Two of these carry a 15 kg drone on the ground, so 600 a year are needed. Heights count from the floor, y sideways from the body's middle. Each part crosses under a flat belly at 344 and is held in two seats, 12 mm wide, at y = ±67, with its axis at 334; a level 3 mm pin passes through it at each. At both ends it meets a joint on a skid, whose axis is at y = ±330 and height 8. The joint's stem leans 13 degrees outward and 11 degrees along the skid, stops the part 11 mm from the skid's axis and enters it by 16 mm. A payload hangs between the legs. A hard landing pushes each foot up with 147 N. Use is outdoors.

The legs are also the springs, so I want a strong alloy with few joints. One 7075-T6 tube, bent from foot to foot, lets the two legs balance each other's moment through the level middle, and the belly doesn't have to.

At a seat's edge the moment is 147 N x 257 mm = 38 N m. A tube of 16 x 0.8 mm has a modulus of 138 mm³, so it sees 274 MPa against a yield near 500.

The tube is level to y = 90, past the seats. It then turns down by 35 degrees at 140 mm radius and by 27 more at 350 mm, which bows it outward, clear of the payload, before a last bend into the joint's line. This alloy cracks if bent tightly; at 140 mm the outer fibre stretches by 8 / 140 = 5.7%. The pin holes are drilled level, on the neutral axis, where landing loads stress them least. The tube is painted.

The part in CadQuery (millimetres):

```python
"""Leg arch. Two legs in one piece.  It bears a landing of 7 g at 15 kg. The origin lies on the tube's axis, midway between the seats and 334 above the floor."""

import math
import cadquery as cq

ARM_Z = 390  # the arms' plane above the floor; the body's heights count from here
BELLY_Z = -46
LEG_D = 16
LEG_WALL = 0.8
LEG_X = 67
LEG_RUN = 90  # level under the belly, up to here
LEG_BEND_R = 140
LEG_BEND = 35
LEG_BOW_R = 350
LEG_BOW = 27
LEG_LEAN = 13  # the shin, outward
LEG_SPLAY = 11  # the shin, along the skid
SKID_Y = 330
RING_D = 16
TEE_SEAT = 11  # the leg's end above the skid's axis
SADDLE_Y = LEG_X  # the middle of each seat, sideways
SADDLE_WEB = 2
ARCH_PIN = (3, 20)  # ISO 8752, level through the tube, where its bending puts no stress
SKID_Z = RING_D / 2
LEG_Z = ARM_Z + BELLY_Z - SADDLE_WEB - LEG_D / 2
LEG_BORE = LEG_D - 2 * LEG_WALL


def leg_points():
    """A leg's centre line, from the tube's middle: the ends of the level run, the bend and the bow, the knee's corner, the skid's axis."""
    heading = lambda angle: cq.Vector(0, math.cos(math.radians(angle)), -math.sin(math.radians(angle)))
    chord = lambda radius, start, angle: heading(start + angle / 2) * (2 * radius * math.sin(math.radians(angle / 2)))
    run = cq.Vector(0, LEG_RUN, 0)
    bend = run + chord(LEG_BEND_R, 0, LEG_BEND)
    bow = bend + chord(LEG_BOW_R, LEG_BEND, LEG_BOW)
    thigh, lean, drop = heading(LEG_BEND + LEG_BOW), math.tan(math.radians(LEG_LEAN)), SKID_Z - LEG_Z
    knee = bow + thigh * ((SKID_Y - bow.y - lean * (bow.z - drop)) / (thigh.y + lean * thigh.z))
    foot = cq.Vector(math.hypot(SKID_Y - knee.y, knee.z - drop) * math.tan(math.radians(LEG_SPLAY)), SKID_Y, drop)
    return run, bend, bow, knee, foot


def arch_line():
    """The centre line of two legs, from foot to foot."""
    run, bend, bow, knee, foot = leg_points()
    down = (foot - knee).normalized()
    shin = knee + down * (knee - bow).Length
    leg = [foot - down * TEE_SEAT, shin, bow, bend, run]
    points = leg + [cq.Vector(p.x, -p.y, p.z) for p in reversed(leg)]
    edges = []
    for i, (start, end) in enumerate(zip(points, points[1:])):
        if i in (0, 4, 8):  # the shins and the level run are straight
            edges.append(cq.Edge.makeLine(start, end))
        else:
            edges.append(cq.Edge.makeTangentArc(start, edges[-1].tangentAt(1), end))
    return cq.Wire.assembleEdges(edges)


path = arch_line()
arch = (
    cq.Workplane(cq.Plane(origin=path.startPoint(), normal=path.tangentAt(0)))
    .circle(LEG_D / 2)
    .circle(LEG_BORE / 2)
    .sweep(path)
)
pins = (
    cq.Workplane("YZ")
    .pushPoints([(-SADDLE_Y, 0), (SADDLE_Y, 0)])
    .circle(ARCH_PIN[0] / 2)
    .extrude(LEG_D, both=True)
)

result = arch.cut(pins)
```
